A slope mower's head slides sideways on two round bars, each held at both ends by one of these brackets on the head's back; 600 a year. From the bar's axis, the flat back lies 42 mm forward. It stays flat for only 10 mm past the upper bar, where it starts to bend forward, and for 35 mm past the lower one, but is unbroken between the two, which are 190 mm apart. The bar is 50 mm in diameter, and a 62 mm washer bolted to its end bears on the bracket. At full shift a sliding sleeve comes within 23 mm of the bar's end. The worst load is 34 kN, toward or away from the back.

One shape should serve all four corners, so I draw a flat plate that can be turned over. It is laser-cut from 12 mm S355, which leaves 11 mm to the sleeve at full shift. The 50.5 mm hole lets the bar slide in after the head is welded and coated.

There is little back beyond each bar, so the foot runs only 10 mm that way and 55 mm toward the other bar. Pulling on this offset foot gives 44 MPa of tension and 34 kN × 22.5 mm over 8.45 cm³, or 90 MPa, of bending: about 134 together.

Round the hole the thinnest places are 12.7 mm above and nearly 16 below. They share the pull at about 100 MPa on average. Large corner radii keep the eye compact.

The model, in build123d:

```python
"""Bar bracket."""

import math
from build123d import *

LUG_REACH = 42
BAR_D = 50
BAR_BRACKET_T = 12


def side_view(thickness):
    """The sketch plane of a plate that stands lengthwise, centred on y = 0."""
    return Plane.XZ.offset(-thickness / 2)


def outline(points, r=0, mode=Mode.ADD):
    """A closed outline in the open sketch. Corners are rounded by r or by their own third number; a negative one is a chamfer."""
    corners = []
    for k, point in enumerate(points):
        here, size = Vector(*point[:2]), point[2] if len(point) > 2 else r
        back, on = ((Vector(*points[(k + step) % len(points)][:2]) - here).normalized() for step in (-1, 1))
        half = math.radians(back.get_angle(on)) / 2
        leg = size / math.tan(half) if size > 0 else -size
        crown = here + (back + on).normalized() * (size / math.sin(half) - size) if size > 0 else None
        corners.append((here + back * leg, crown, here + on * leg))
    edges = []
    for (start, crown, end), following in zip(corners, corners[1:] + corners[:1]):
        if crown is not None:
            edges.append(Edge.make_three_point_arc(start, crown, end))
        elif (end - start).length > 1e-6:
            edges.append(Edge.make_line(start, end))
        if (following[0] - end).length > 1e-6:
            edges.append(Edge.make_line(end, following[0]))
    add(Face(Wire(edges)), mode=mode)


def discs(points, d, mode=Mode.ADD):
    with Locations(*points):
        Circle(d / 2, mode=mode)


def holes(points, d):
    discs(points, d, Mode.SUBTRACT)


with BuildPart() as bracket:
    with BuildSketch(side_view(BAR_BRACKET_T)):
        outline([(LUG_REACH, -55), (LUG_REACH, 10), (24, 38, 20), (-38, 38, 35), (-38, -38, 35), (10, -42)])
        holes([(0, 0)], BAR_D + 0.5)
    extrude(amount=BAR_BRACKET_T)

result = bracket.part
```
